- Ends the turn of a robot's base joint in both directions, by way of two elastomer blocks that it carries.
- Datum: the flat underside of the turning reducer carrier, on the joint's axis. Depths run down.
- The steel carrier may be drilled 30 mm deep between radii 60 and 140. Ø20 screw recesses lie every 30° on radius 150.
- The carrier ends at radius 170. The reducer's fixed case surrounds it out to radius 177.5, its end flush with the datum.
- Fixed casting: an opening of 174.5 radius, with metal beyond it down to 19 deep. The drum wall is at radius 212.
- Cables fill the middle out to radius 45.
- Buffers: 42 high × 28 × 34 thick, one M6 screw each, centred at radius 186 and 44 deep, one on each flank. Their outer faces stand 94 apart.
- Blow: 76 kN, sideways at the buffer's centre.
- Nothing may drop into the base. 200 a year.

The blow lands outside the carrier's edge, so the piece must reach out under the fixed casting. I make it a 20 mm foot with a 26 mm wide fin, 65 mm deep. Beyond radius 170 the fin's top is cut away to 23 mm, which clears the casting by 4 mm and leaves exactly the buffer's 42 mm. The foot's outer corners reach radius 171, 1 mm past the carrier's edge, where a flat top would rub on the reducer's fixed case. So the top face is milled 1 mm lower across the full width, from 165 mm off the axis outward.

Where fin meets foot, over 75 mm, bending gives 76 kN × 24 mm / (75 × 26² / 6) = 216 MPa. Twist adds about 300 MPa, some 570 MPa combined. Mild steel yields at 235 MPa; tempered 42CrMo4 carries it. Milling from a block suits the volume.

Two Ø16 hardened dowels, 112 mm apart, take the blow. Each sees about 68 kN, or 340 MPa in shear. Their holes in the foot are blind, so no dowel can fall out. Four M10 screws keep it from tipping. One M6 thread through the fin serves both buffers.

CAD program (CadQuery, mm):

```python
"""J1 stop. z = 0 is the carrier's underside and z runs down, so the part is drawn upside down; x runs out along the fin."""

import cadquery as cq

CLEAR = {3: 3.4, 4: 4.5, 5: 5.5, 6: 6.6, 8: 9, 10: 11, 12: 13.5}

BUFFER_LONG, BUFFER_WIDE, BUFFER_SCREW = 42, 28, 6
J1_STOP_HEAD, J1_STOP_DEPTH, J1_STOP_STEP = (95, 200, 26), 65, (170, 23)  # from, to, width; beyond the step's radius it passes under the reducer's seat
J1_STOP_FOOT, J1_STOP_THICK = [(70, 72), (130, 72), (J1_STOP_STEP[0], 22)], 20  # half of its outline
J1_STOP_RELIEF = (165, 1)  # from, depth: the foot's outer corners pass under the reducer's fixed case
J1_STOP_SCREWS, J1_STOP_PINS, J1_STOP_PIN = [(u, s * 32) for u in (84, 124) for s in (1, -1)], [(102, s * 56) for s in (1, -1)], (16, 40)
J1_BUFFER_RADIUS = J1_STOP_HEAD[1] - BUFFER_WIDE / 2

foot = (
    cq.Workplane("XY")
    .polyline([*J1_STOP_FOOT, *[(u, -v) for u, v in J1_STOP_FOOT[::-1]]])
    .close()
    .extrude(J1_STOP_THICK)
    .edges("|Z")
    .fillet(8)
)

start, end, width = J1_STOP_HEAD
head = (
    cq.Workplane("XY", origin=(start, 0, 0))
    .box(end - start, width, J1_STOP_DEPTH, centered=(False, True, False))
    .edges("|Z")
    .fillet(1)
)

step = cq.Workplane("XY", origin=(J1_STOP_STEP[0], 0, 0)).box(50, 50, J1_STOP_STEP[1], centered=(False, True, False))
relief = cq.Workplane("XY", origin=(J1_STOP_RELIEF[0], 0, 0)).box(50, 60, J1_STOP_RELIEF[1], centered=(False, True, False))

screws = cq.Workplane("XY").pushPoints(J1_STOP_SCREWS).circle(CLEAR[10] / 2).extrude(J1_STOP_THICK)
# blind, so that no dowel can drop into the base
dowels = cq.Workplane("XY").pushPoints(J1_STOP_PINS).circle(J1_STOP_PIN[0] / 2).extrude(J1_STOP_THICK - 3)
# through, for both screws
buffer_tap = (
    cq.Workplane("XZ")
    .center(J1_BUFFER_RADIUS, J1_STOP_DEPTH - BUFFER_LONG / 2)
    .circle(BUFFER_SCREW / 2)
    .extrude(width, both=True)
)

result = foot.union(head).cut(step).cut(relief).cut(screws).cut(dowels).cut(buffer_tap)
```
